Each of a drone's four motors sits in a pod made of two half shells. The piece between motor and pod also has to lean the motor 7 degrees outward, on left and right arms alike.

Datum: the middle of the motor's foot, z forward.

- Motor: foot 27.4 mm across, M3 threads 3.4 mm deep, two on a 19 mm and two on a 16 mm circle, at right angles. Seen from ahead, the line through the 19 mm pair is 45 degrees anticlockwise from the leads.
- Pod: a round groove for a 30 mm rim, 2.2 mm high. Its middle is 3.5 mm behind the datum, and its plane leans 7 degrees to the motor's foot.
- Two keys in the pod, 4 mm wide, opposite each other, in the direction of the lean, from 13.2 mm radius outward.
- Three leads of 1.3 mm leave the motor side by side at 10 mm radius, in line with a key.
- 9 N of thrust, 0.145 N m of torque, a warm motor.
- 20,000 a year.

I make the mount a wedge: a flat face for the motor and a rim that leans 7 degrees to it. Turned by half a turn, the same piece leans a motor to the other side, so one mould serves all four pods.

Glass-filled nylon keeps its stiffness next to a warm motor and under clamped screws. It is injection moulded, parted under the slanted rim.

The rim is 30 mm across and 2.2 mm thick to fill the pod's groove. The floor under the motor is 2.8 mm, so an M3 x 6 screw reaches 3.2 mm into the 3.4 mm of thread. Behind the floor the piece is hollow.

Two slots, 4.2 mm wide, run in from the edge to 8 mm radius. At the rim they fit over the pod's keys, which carry the torque with about 5 N each. Further in, one of them lets the three leads through.

CAD program (CadQuery, mm):

```python
"""Motor mount. A wedge that cants the motor outward."""

import math
import cadquery as cq

CANT_OUT = 7
MOUNT_R = 15
MOUNT_RIM = 2.2
MOUNT_FACE = 3.5
MOUNT_FLOOR = 2.8
MOUNT_SLOT = 4.2
MOTOR_HOLES = [(19 / 2, 45), (16 / 2, 135), (19 / 2, 225), (16 / 2, 315)]  # the 16 x 19 M3 pattern
DRAFT = 1


def polar(r, angle):
    return r * math.cos(math.radians(angle)), r * math.sin(math.radians(angle))


def mount_hollow():
    return cq.Workplane("XY", origin=(0, 0, -MOUNT_FLOOR)).circle(25 / 2).extrude(-6, taper=-DRAFT)


rim = cq.Workplane("XY", origin=(0, 0, -MOUNT_FACE)).transformed(rotate=(0, -CANT_OUT, 0))
above_rim = rim.workplane(offset=MOUNT_RIM / 2).rect(60, 60).extrude(20)
below_rim = rim.workplane(offset=-MOUNT_RIM / 2).rect(60, 60).extrude(-20)

openings = (
    cq.Workplane("XY")
    .circle(3.5)
    .pushPoints([polar(*hole) for hole in MOTOR_HOLES])
    .circle(1.6)
    .rarray(28, 1, 2, 1)
    .slot2D(12, MOUNT_SLOT)
    .extrude(-8)
)

mount = (
    cq.Workplane("XY")
    .circle(MOUNT_R)
    .extrude(-8)
    .cut(above_rim)
    .union(cq.Workplane("XY").circle(27.4 / 2).extrude(-8, taper=-DRAFT))
    .cut(below_rim)
    .cut(mount_hollow())
    .cut(openings)
)

result = mount
```
